A benchtop fraction collector stands on a plywood board, with a round steel post near each corner. This part joins post and board. Heights are from the board's top, on the post's axis.

- Board: 18 mm thick, with a 14 mm through hole.
- Post: 12 mm across, end face at +1 mm, tapped M6.
- Screw: M6 from below, with an 18 mm washer, tightened to about 5 kN. The wood must not carry this load.
- Spilled buffer must not reach the wood through the hole.
- A sliding carriage comes to rest here at +3 mm, on a 20 mm flange round the post. Its side plates, 11 mm from the axis, come down level with that flange.
- 1,600 a year.

The wood must be bypassed, so the collar has a sleeve longer than the board is thick, 19.5 mm. The washer bears on its end, and the preload runs through steel to the post. A sleeve of 18 mm would have nothing to spare: the 18 mm washer overlaps the 14 mm hole by 2 mm all round, and plywood can easily come half a millimetre too thick, so that the washer would clamp the wood instead. At 19.5 mm the sleeve still stands 1 mm proud of such a board, and 1.5 mm proud of one that is true to size. At the chamfered end the sleeve measures 12.9 over a 6.6 mm bore, or 96 mm², so 5 kN gives 52 MPa.

The sleeve is 13.9 mm across, which leaves 0.1 mm on the diameter for glue. The bond seals the wood and, as the washer stays clear of it, also holds the board to the collar. Above it, a 25 mm flange covers the hole's edge, and a 12.05 mm recess 2 mm deep locates the post.

The flange's top is the carriage's stop, at 3 mm. Its rim is bevelled from 19 mm diameter outward, so that the side plates pass it and only the flange lands.

Stainless 303 resists the buffer and turns well. Everything is round about one axis, so the part is turned from bar, sleeve first.

CAD program (CadQuery, mm):

```python
"""Post collar. Its sleeve is bonded through the base and stands proud below: it locates the post, seals the hole and takes the screw's whole preload."""

import cadquery as cq

CLEAR = {3: 3.4, 4: 4.5, 6: 6.6, 8: 8.4}
LEAD_IN = 0.5
BASE_T = 18
SLEEVE_L = BASE_T + 1.5  # proud of the thickest board, so that the washer never clamps the wood
POST_D = 12
COLLAR_D, COLLAR_H, COLLAR_SEAT, COLLAR_BEVEL = 25, 3, 2, (3, 1.5)
SLEEVE_HOLE, GLUE_GAP = 14, 0.1

bore, rim, sleeve = CLEAR[6] / 2, COLLAR_D / 2, (SLEEVE_HOLE - GLUE_GAP) / 2
collar = (
    cq.Workplane("XZ")
    .polyline([(bore, -SLEEVE_L), (sleeve - LEAD_IN, -SLEEVE_L), (sleeve, LEAD_IN - SLEEVE_L), (sleeve, 0), (rim, 0), (rim, COLLAR_H - COLLAR_BEVEL[1]),
               (rim - COLLAR_BEVEL[0], COLLAR_H), (bore, COLLAR_H)])
    .close()
    .revolve(360, (0, 0, 0), (0, 1, 0))
    .cut(cq.Workplane("XY", origin=(0, 0, COLLAR_H - COLLAR_SEAT)).circle((POST_D + 0.05) / 2).extrude(COLLAR_SEAT))
)

result = collar
```
